- 400 a year, for a pneumatic clamp in a dusty, dry shop.
- Job: carry the cylinder rod's pull to a hinged jaw while the two move on different paths.
- Datum: the rod pin. The jaw pin is parallel to it, 18.5 mm away. Both are 5.96 mm in diameter and greased.
- Rod end: an eye with a tongue 5 mm thick that reaches 5.5 mm past the pin; its collar lies 6 mm behind the pin. Swing up to 12°.
- Jaw end: a clevis with a slot 5.2 mm wide, its floor 6 mm past the pin, and cheeks that reach 5.5 mm back towards the link. Swing 8° one way and 17° the other.
- Pull along the link: up to 616 N.
- Room: a fixed rest stands 9 mm from the rod axis, beside the first 11 mm of the link.

One end must enter a slot and the other must straddle a tongue, so the link is a fork and a tongue on one piece of round bar. C45, 12 mm in diameter, stays inside the 9 mm limit even when the link leans. Both ends are milled, and both holes are reamed in one set-up, which keeps the pins parallel. It is nickel plated.

The fork's slot is 5.2 mm and the other end's tongue 5 mm, for 0.2 mm of side play in each joint. Both rounded noses stop 5.5 mm past their pins, which keeps them off the faces 6 mm away through the whole swing.

The fork is 9 mm over its flats, so each cheek is 1.9 mm thick. Beside the hole the two cheeks leave 13.4 mm² of steel: 616 / 13.4 = 46 MPa, the highest mean stress in the piece. At the edge of the hole the pin raises it to roughly three to four times that, at most about 4 × 46 = 184 MPa, still well below the yield point of normalised C45, about 340 MPa. Between the joints the bar stays full and round.

The model, in build123d:

```python
"""Link. A fork round the pin at z = 0, and a tongue round the other."""

from build123d import *

LEAD_IN = 0.3
PIN_HOLE = 6
KNUCKLE_D, KNUCKLE_FLATS, NOSE_R = 12, 9, 6.5
KNUCKLE_TIP, KNUCKLE_CLEAR = 5.5, 6  # from a pin to the nose beyond it, and to the shoulder behind it
SLOT_W, TONGUE_W = 5.2, 5
LINK_L = 18.5
UP = (Align.CENTER, Align.CENTER, Align.MIN)
DOWN = (Align.CENTER, Align.CENTER, Align.MAX)


def pin_hole(across, sides=(1, -1)):
    """A reamed hole along Y through the origin, with a lead-in on the sides named."""
    r = PIN_HOLE / 2
    with BuildPart(mode=Mode.PRIVATE) as hole:
        Cylinder(r, across, rotation=(90, 0, 0))
        with Locations(*[Rot(-90 * side, 0, 0) * Pos(0, 0, across / 2) for side in sides]):
            Cone(r, r + LEAD_IN, LEAD_IN, align=DOWN)
    return hole.part


def knuckle(across, slotted, behind=KNUCKLE_CLEAR):
    """The end of a round bar, with two flats and a nose toward +Z, about a pin along Y at the origin."""
    hole = pin_hole(across)
    with BuildPart(mode=Mode.PRIVATE) as end:
        with BuildSketch(Plane.XZ):
            with Locations((0, KNUCKLE_TIP - NOSE_R)):
                Circle(NOSE_R)
                Rectangle(2 * NOSE_R, 2 * NOSE_R, align=(Align.CENTER, Align.MAX))
        extrude(amount=across / 2, both=True)
        if not slotted:
            chamfer(end.edges().filter_by(GeomType.CIRCLE), LEAD_IN)  # leads the tongue into its fork
        with Locations((0, 0, -behind)):
            Cylinder(KNUCKLE_D / 2, behind + KNUCKLE_CLEAR, align=UP, mode=Mode.INTERSECT)
        add(hole, mode=Mode.SUBTRACT)
        if slotted:
            Box(2 * NOSE_R, SLOT_W, 2 * KNUCKLE_CLEAR, mode=Mode.SUBTRACT)
    return end.part


fork, tongue = knuckle(KNUCKLE_FLATS, slotted=True), knuckle(TONGUE_W, slotted=False)
with BuildPart() as link:
    with Locations((0, 0, LINK_L / 2)):
        Cylinder(KNUCKLE_D / 2, LINK_L - 2 * KNUCKLE_CLEAR)
    add(fork, rotation=(180, 0, 0))
    with Locations((0, 0, LINK_L)):
        add(tongue)

result = link.part
```
